Body of a drone's removable radio relay. Datum: mid-width, aircraft centre (nose -y), underside; mm.

- Below: mounting shoe, M3 at (0, -36) and (0, -19).
- Top, front: plug-in transmitter, 44 x 60, 19 deep, centred y = -47.5, with side catches; its five-pin header at (17.5, -27).
- Behind: power board, holes 26 x 36 about (-6, 21); lid, M3 at (±19.5, -8) and (±19.5, 60).
- +x side: switch 13.5 x 8.5 at y 17, z 12; fan 20 square, 6 thick, at y 45.4, z 18.8; hot video transmitter, holes 29 square about y 50, z 20.5, heat sink inward; accessory, M3 at y -70.5 and -56, z 17.
- -x side: aerial holder, screws at y 51, z 5 and 16.
- Rear: 16 mm socket at x -3, z 15.

Relay 0.38 kg, 3 g landings, showers. 200 yearly.

Many openings and mounts in one box, at 200 a year, suit filament printing in PETG. It prints floor down, with supports under the raised front and the side mounts.

The box is 49 mm wide, 146 mm long and 29 mm high, with walls of about 2 mm. In front is an open bay with 0.3 mm of play round the transmitter and notches for its catches. The bay's floor is 9.6 mm thick over the shoe, which gives the threaded inserts their depth. A tunnel through it takes the header's wires to the rear room.

The video transmitter stands outside on two rails, with an open flue between them for its heat sink. The fan drops into a slot inside the wall and blows through an 18 mm hole onto the fins; the lid shuts it in. Seven slots in the floor let air in and rain out. The power board stands on bosses that rise 5 mm from the floor, clear of water on it.

The part in build123d (millimetres):

```python
"""Relay housing. An open bay for the control transmitter in front, and a lidded room for the power board behind."""

import math
from build123d import *

BOND = 0.1  # epoxy on each side of the header's bar in its seat
PILOT = 1.85
INSERT_D = 4
BOARD_W = 32
BOARD_L = 42
BOARD_EDGE = 3
SHOE_SCREWS = (-36, -19)
RELAY_W, RELAY_Y, RELAY_H, RELAY_WALL, CHIN_Y, CHIN_H, SEAM_Y = 49, (-80, 66), 29, 2, -48, 7, -12
RADIO_W = 44
RADIO_L = 60
RADIO_DEEP = 19
RADIO_Y = -47.5
CATCH_Y, CATCH_Z, CATCH = (-8, 6), (-8, -4), 1  # the module's side catches
JR_AT = (17.5, -27)
JR_PITCH = 2.54
JR_PINS = 5
BAY_FLOOR, JR_WAY = RELAY_H - RADIO_DEEP - 0.4, (9, 14.5)
LOCK_BLOCK, LOCK_YS, LOCK_H = 30.5, (-70.5, -56), 17  # two inserts for an accessory
LID_HOLES = [(x, y) for y in (-8, 60) for x in (-19.5, 19.5)]
SWITCH_Y = 17
SWITCH_Z = 12
SWITCH_CUT = (13.5, 8.5)
GX_X, GX_Z, GX_D = -3, 15, 16  # GX16 panel socket
RELAY_BOARD, RELAY_BOSS = (-6, 21), 7  # no part of the board stands within 3 mm of the switch's sleeved tabs
FLOOR_VENTS = [(x, 21) for x in (-15, -9, -3, 3, 15)] + [(x, 53) for x in (-13, 9)]  # air in and rain out
LINK_X, LINK_Y, LINK_Z, LINK_SIZE, LINK_PITCH, LINK_RAIL = 32, 50, 20.5, 35, 29, 29
FAN_W, FAN_T, FAN_Y, FAN_Z, FAN_BORE = 20, 6, 45.4, 18.8, 18  # blows through the wall onto the link transmitter's fins
DIPOLE_SCREWS = [(51, 5), (51, 16)]
BASE = (Align.CENTER, Align.CENTER, Align.MIN)
CUT = Mode.SUBTRACT
X, Y, Z = Vector(1, 0, 0), Vector(0, 1, 0), Vector(0, 0, 1)


def span(size, middle=0):
    return middle - size / 2, middle + size / 2


def square(pitch_x, pitch_y, x=0, y=0):
    """The four holes of a rectangular pattern."""
    return [(a, b) for a in span(pitch_x, x) for b in span(pitch_y, y)]


def facing(at, way):
    """A place whose z axis points that way."""
    return Plane(origin=at, z_dir=way).location


def block(xs, ys, zs, mode=Mode.ADD):
    """Feature: a block between two values on each axis."""
    with Locations((min(xs), min(ys), min(zs))):
        Box(*(abs(b - a) for a, b in (xs, ys, zs)), align=Align.MIN, mode=mode)


def boss(at, way, d, length, mode=Mode.ADD):
    """Feature: a round boss."""
    with Locations(facing(at, way)):
        Cylinder(d / 2, length, align=BASE, mode=mode)


def bore(at, way, d, depth):
    """Feature: a flat-bottomed hole."""
    boss(at, way, d, depth, CUT)


def outline(plane, points, radius=0):
    """Sketch: a closed polygon with rounded corners."""
    area = sum(a[0] * b[1] - a[1] * b[0] for a, b in zip(points, points[1:] + points[:1]))
    with BuildSketch(plane) as sketch:
        Polygon(*(points if area > 0 else points[::-1]), align=None)
        if radius:
            fillet(sketch.vertices(), radius)
    return sketch.sketch


def panel(plane, us, vs, radius):
    """Sketch: a rounded rectangle between two values on each axis of the plane."""
    return outline(plane, [(us[0], vs[0]), (us[1], vs[0]), (us[1], vs[1]), (us[0], vs[1])], radius)


BOARD_HOLES = square(BOARD_W - 2 * BOARD_EDGE, BOARD_L - 2 * BOARD_EDGE)
LINK_HOLES = square(LINK_PITCH, LINK_PITCH)

front, rear = RELAY_Y
side, inner = RELAY_W / 2, RELAY_W / 2 - RELAY_WALL
with BuildPart() as housing:
    block(span(RELAY_W), RELAY_Y, (0, RELAY_H))
    chamfer(housing.edges().filter_by(Axis.Z).group_by(Axis.Y)[0], 1.6)
    fillet(housing.edges().filter_by(Axis.Z).group_by(Axis.Y)[-1], 1)
    block(span(RELAY_W), (front, CHIN_Y), (0, CHIN_H), CUT)
    block(span(RADIO_W + 0.6), span(RADIO_L + 0.6, RADIO_Y), (BAY_FLOOR, RELAY_H), CUT)
    block(span(2 * inner), (SEAM_Y, rear - RELAY_WALL), (RELAY_WALL, RELAY_H), CUT)
    # The header's seat, the trench under its tails and the tunnel for its wires
    block(span(JR_PITCH + 2 * BOND, JR_AT[0]), span(JR_PINS * JR_PITCH + 2 * BOND, JR_AT[1]), (BAY_FLOOR - JR_PITCH, BAY_FLOOR), CUT)
    block((JR_WAY[0], JR_AT[0] + JR_PITCH / 2 + BOND), span(JR_PINS * JR_PITCH - 1.2, JR_AT[1]), (RELAY_WALL, BAY_FLOOR), CUT)
    block(JR_WAY, (JR_AT[1], SEAM_Y), (RELAY_WALL, CHIN_H), CUT)
    for x, y in FLOOR_VENTS:
        extrude(panel(Plane.XY, span(3, x), span(14, y), 1), RELAY_WALL, mode=CUT)
    for s in (-1, 1):
        block((s * side, s * (side + 0.6)), span(2, SEAM_Y), (0, RELAY_H))
        block((0, s * (RADIO_W / 2 + CATCH + 0.2)), [RADIO_Y + y for y in CATCH_Y], (RELAY_H + CATCH_Z[0] - 0.5, RELAY_H + CATCH_Z[1] + 0.25), CUT)
    # The fan drops into a slot and the lid shuts it in
    block((inner - FAN_T - 1.8, inner), span(FAN_W + 4.4, FAN_Y), (0, RELAY_H))
    block((inner - FAN_T - 0.2, inner), span(FAN_W + 0.4, FAN_Y), (FAN_Z - FAN_W / 2, RELAY_H), CUT)
    block((0, inner), span(FAN_BORE - 1, FAN_Y), (FAN_Z - FAN_BORE / 2, RELAY_H), CUT)
    bore((inner, FAN_Y, FAN_Z), X, FAN_BORE, RELAY_WALL)
    for x, y in LID_HOLES:
        block((x - math.copysign(4, x), math.copysign(side - 1, x)), span(8.4, y), (0, RELAY_H))
        bore((x, y, RELAY_H), -Z, INSERT_D, 7.5)
    for y in SHOE_SCREWS:
        bore((0, y, 0), Z, INSERT_D, RELAY_H - RADIO_DEEP)
    for x, y in BOARD_HOLES:
        boss((x + RELAY_BOARD[0], y + RELAY_BOARD[1], 0), Z, 5.4, RELAY_BOSS)
        bore((x + RELAY_BOARD[0], y + RELAY_BOARD[1], RELAY_BOSS), -Z, PILOT, 5.6)
    extrude(panel(Plane.YZ.offset(side), (LOCK_YS[0] - 5, LOCK_YS[1] + 5), span(8, LOCK_H), 3.9), LOCK_BLOCK - side)
    for y in LOCK_YS:
        bore((LOCK_BLOCK, y, LOCK_H), -X, INSERT_D, 6)
    block((inner, side), span(SWITCH_CUT[0] + 0.2, SWITCH_Y), span(SWITCH_CUT[1] + 0.2, SWITCH_Z), CUT)
    for y in (-6, 0, 6):
        block((inner, side), span(3.5, SWITCH_Y + y), (21, 26), CUT)
    bore((GX_X, rear, GX_Z), -Y, GX_D + 0.3, RELAY_WALL)
    for y in span(LINK_PITCH, LINK_Y):  # two rails, with an open flue for the heat sink between them
        block((side, LINK_RAIL), (y - 2.8, min(y + 2.8, rear - 1)), (0, LINK_Z + LINK_SIZE / 2))
    for y, z in LINK_HOLES:
        boss((side, LINK_Y + y, LINK_Z + z), X, 5.4, LINK_X - side)
        bore((LINK_X, LINK_Y + y, LINK_Z + z), -X, PILOT, 5.8)
    block((-side + 1, -inner + 4), (DIPOLE_SCREWS[0][0] - 3, LID_HOLES[2][1]), (0, DIPOLE_SCREWS[1][1] + 4))
    for y, z in DIPOLE_SCREWS:
        bore((-side, y, z), X, PILOT, 6)

result = housing.part
```
